Inside the robot's charging dock a shelf ties four posts together and carries the charging board and the plastic hood. Datum: post tops, below the middle of the hood's front; x runs backwards.

- Posts, M4: (21, ±166), (247, ±95).
- Hood pillars, 2.9 mm tapping screws from below: (50, ±140), (230, ±60).
- Board: M3 at (130 ±30, ±30), its underside 8 up.
- Charger socket: M16 bush with two flats 14.6 apart, across x, at (200, 0).
- The hood's 2.5 mm wall surrounds the shelf from 3 below datum, leaning in 3°. Outside, its half width is 186 from x 0 (R22) to 82 (R80), then narrows to 112 at 178 (hollow R80) and stays so to 265 (R18).

A hand may lean on the hood with 200 N, all over one pillar. 300 a year, indoors.

Everything sits at one level, so the shelf can be a flat plate with no bends, laser-cut from 3.04 mm 5052.

The load decides the thickness. Each hood pillar stands 39 mm from the nearest post. If 200 N lands on one pillar, a 40 mm wide strip sees 200 × 39 / (40 × 3.04² / 6) = 127 MPa, below the yield of about 195. That ignores the help of the other posts.

The outline follows the hood's, 4 mm further in. That leaves 1.5 mm to its wall at the rim, and 1.2 mm at the shelf's top edge, where the wall leans in. The hood drops over without scraping.

Post and pillar holes are 4.5 and 3.4 mm, to let the hood find its place. Four 4.2 mm holes take clinched standoffs for the board. The socket's hole has two flats as well, so it cannot turn when its nut is tightened.

The model, in CadQuery:

```python
"""Dock shelf. Its underside lies on the post tops, at z = 0. Here x runs forwards, so all that lies behind the hood's front has a negative x.
DOCK_SHELF_Z is the underside's height over the floor."""

import cadquery as cq

PLATE = 3.04
CLEAR = {3: 3.4, 4: 4.5, 5: 5.5, 6: 6.6}  # ISO 273 clearance holes
CLINCH = {3: 4.2, 4: 5.4, 5: 6.4}  # holes for self-clinching nuts and standoffs
SIDES = (-1, 1)


def pair(x, y):
    return [(x, -y), (x, y)]


def four(x, y, at=(0, 0)):
    return [(at[0] + i * x, at[1] + j * y) for i in SIDES for j in SIDES]


PANEL_HOLE, BUSH_FLATS = 16.2, 14.6  # for M16 bushes, whose two flats keep them from turning
STANDOFF_L = 8
DOCK_PLAN = [(0, 186, 22), (-82, 186, 80), (-178, 112, -80), (-265, 112, 18)]  # x, half width, radius (negative if hollow)
HOOD_WALL = 2.5
DOCK_POSTS = pair(-21, 166) + pair(-247, 95)
DOCK_SHELF_Z = 198
LONG_PILLARS = pair(-50, 140)
SHORT_PILLARS = pair(-230, 60)
DOCK_BOARD_AT = (-130, 0, DOCK_SHELF_Z + STANDOFF_L)
DOCK_SOCKET_AT = (-200, 0)


def plan(half, thickness, inset=0):
    """A plate that is symmetric about x, from the corners of its +y half, drawn in by inset."""
    corners = half + [(x, -y, r) for x, y, r in reversed(half)]
    plate = (
        cq.Workplane("XY")
        .polyline([(x, y) for x, y, r in corners])
        .close()
        .offset2D(-inset, "intersection")
        .extrude(thickness)
    )
    for x, y, r in corners:
        corner = cq.selectors.NearestToPointSelector((x, y, thickness / 2))
        plate = plate.edges(corner).fillet(abs(r - inset))
    return plate


def panel_hole(place, depth, d=PANEL_HOLE):
    """A round hole with two flats."""
    flats = cq.Workplane("XY").center(*place).rect(BUSH_FLATS + 0.2, 2 * d).extrude(depth)
    return cq.Workplane("XY").center(*place).circle(d / 2).extrude(depth).intersect(flats)


DOCK_BOARD_SCREWS = four(30, 30, DOCK_BOARD_AT)

shelf = (
    plan(DOCK_PLAN, PLATE, HOOD_WALL + 1.5)
    .faces(">Z")
    .workplane(origin=(0, 0, 0))
    .pushPoints(DOCK_POSTS)
    .hole(CLEAR[4])
    .pushPoints(LONG_PILLARS + SHORT_PILLARS)
    .hole(CLEAR[3])
    .pushPoints(DOCK_BOARD_SCREWS)
    .hole(CLINCH[3])
    .cut(panel_hole(DOCK_SOCKET_AT, PLATE))
)

result = shelf
```
